A drone's curved legs start level under a thin sheet floor that can't take their bending. One part must hold a left and a right leg and carry that bending across. Two are needed per craft, 600 a year.

Datum: midway between the two leg bolts, on the floor's underside.
- Legs: tube of 15.875 mm, axis 9 mm below the floor, splayed 8 degrees towards +y. Each ends 18 mm behind its bolt and is straight for 17 mm beyond it.
- Leg bolts: M4 studs through everything, at x ±84, y 0 mm.
- Inner screws: M4 from above, at x ±54.3, y -4.2 mm, reaching 7.7 mm below the floor.
- A flat payload board is clamped against the underside; the studs allow 21 mm from floor to board.
- Load: 55 N up at each foot, x ±319 mm, when standing, and several times that in a landing.
- Rain and mud.

In a level landing both legs bend the part the same way, so a straight web between their sockets closes the load path and relieves the floor.

The web is 4.5 mm wide and 18 mm high, since height counts most in this bending. Standing gives 55 x 235 = 12.9 N m, and 12,900 / 243 mm³ = 53 MPa. 7075-T6 leaves about eight times that for landings.

Each socket is an 18 mm square block with a 16 mm bore, 32 mm deep, in which the leg is bonded. Its mouth is 14 mm beyond the bolt, so the leg's bend begins just outside. The stud passes through block and leg and locks them.

Behind each socket a boss, 11 mm wide, is tapped M4 for the inner screw. Flat faces above and below, 18 mm apart, bear on floor and board. Corners of 5 mm ease the web into the bosses.

It is milled from bar in two set-ups, bored in a jig and anodised.

The part in OpenSCAD (millimetres):

```openscad
// Leg yoke. Joins a left and a right leg, so that its web, not the floor, bears their bending.
//
// The solid's z counts from the legs' axes, and the brief's datum lies at (0, 64, 9) in it.

$fn = 96;

POST_AT = [84, 64];
M4_HOLE = 4.5;
LEG_ROOT = 18;
LEG_SPLAY = 8;
MOUNT_SIDE = 18;
MOUNT_MOUTH = 14;
MOUNT_BORE = 16;
MOUNT_BACK = 23;
MOUNT_SCREW_X = -30;
MOUNT_THREAD_L = 11;
MOUNT_BOSS_D = 11;
YOKE_WEB = 4.5;
YOKE_R = 5;
MOUNT_SCREW = POST_AT + MOUNT_SCREW_X * [cos(LEG_SPLAY), sin(LEG_SPLAY)];
MOUTH_CHAMFER = 0.4;
eps = 0.01;

// Places its children at the right post and mirrors them to the left one, with x towards the leg.
module at_mounts() {
    for (side = [0, 1])
        mirror([side, 0, 0])
            translate(POST_AT)
                rotate(LEG_SPLAY)
                    children();
}

// Two leg sockets and the web between them, seen from above.
module yoke_outline() {
    offset(r = -YOKE_R) offset(delta = YOKE_R) {
        at_mounts()
            polygon([
                [MOUNT_MOUTH, MOUNT_SIDE / 2],
                [-MOUNT_BACK, MOUNT_SIDE / 2],
                [MOUNT_SCREW_X, MOUNT_BOSS_D / 2],
                [2 * MOUNT_SCREW_X + MOUNT_BACK, 0],
                [MOUNT_SCREW_X, -MOUNT_BOSS_D / 2],
                [-MOUNT_BACK, -MOUNT_SIDE / 2],
                [MOUNT_MOUTH, -MOUNT_SIDE / 2]
            ]);
        translate([0, MOUNT_SCREW[1]])
            square([2 * MOUNT_SCREW[0], YOKE_WEB], center = true);
    }
}

// Blind bore for a leg's root, chamfered at its mouth.
module leg_bore() {
    depth = MOUNT_MOUTH + LEG_ROOT;
    translate([MOUNT_MOUTH, 0, 0])
        rotate([0, -90, 0])
            rotate_extrude()
                polygon([
                    [0, -eps],
                    [MOUNT_BORE / 2 + MOUTH_CHAMFER + eps, -eps],
                    [MOUNT_BORE / 2, MOUTH_CHAMFER],
                    [MOUNT_BORE / 2, depth],
                    [0, depth]
                ]);
}

difference() {
    linear_extrude(MOUNT_SIDE, center = true)
        yoke_outline();
    at_mounts() {
        leg_bore();
        cylinder(h = MOUNT_SIDE + 2 * eps, d = M4_HOLE, center = true);
        translate([MOUNT_SCREW_X, 0, 0]) {  // M4
            cylinder(h = MOUNT_SIDE + 2 * eps, d = 3.3, center = true);
            translate([0, 0, MOUNT_SIDE / 2 - MOUNT_THREAD_L])
                cylinder(h = MOUNT_THREAD_L + eps, d = 4);
        }
    }
}
```
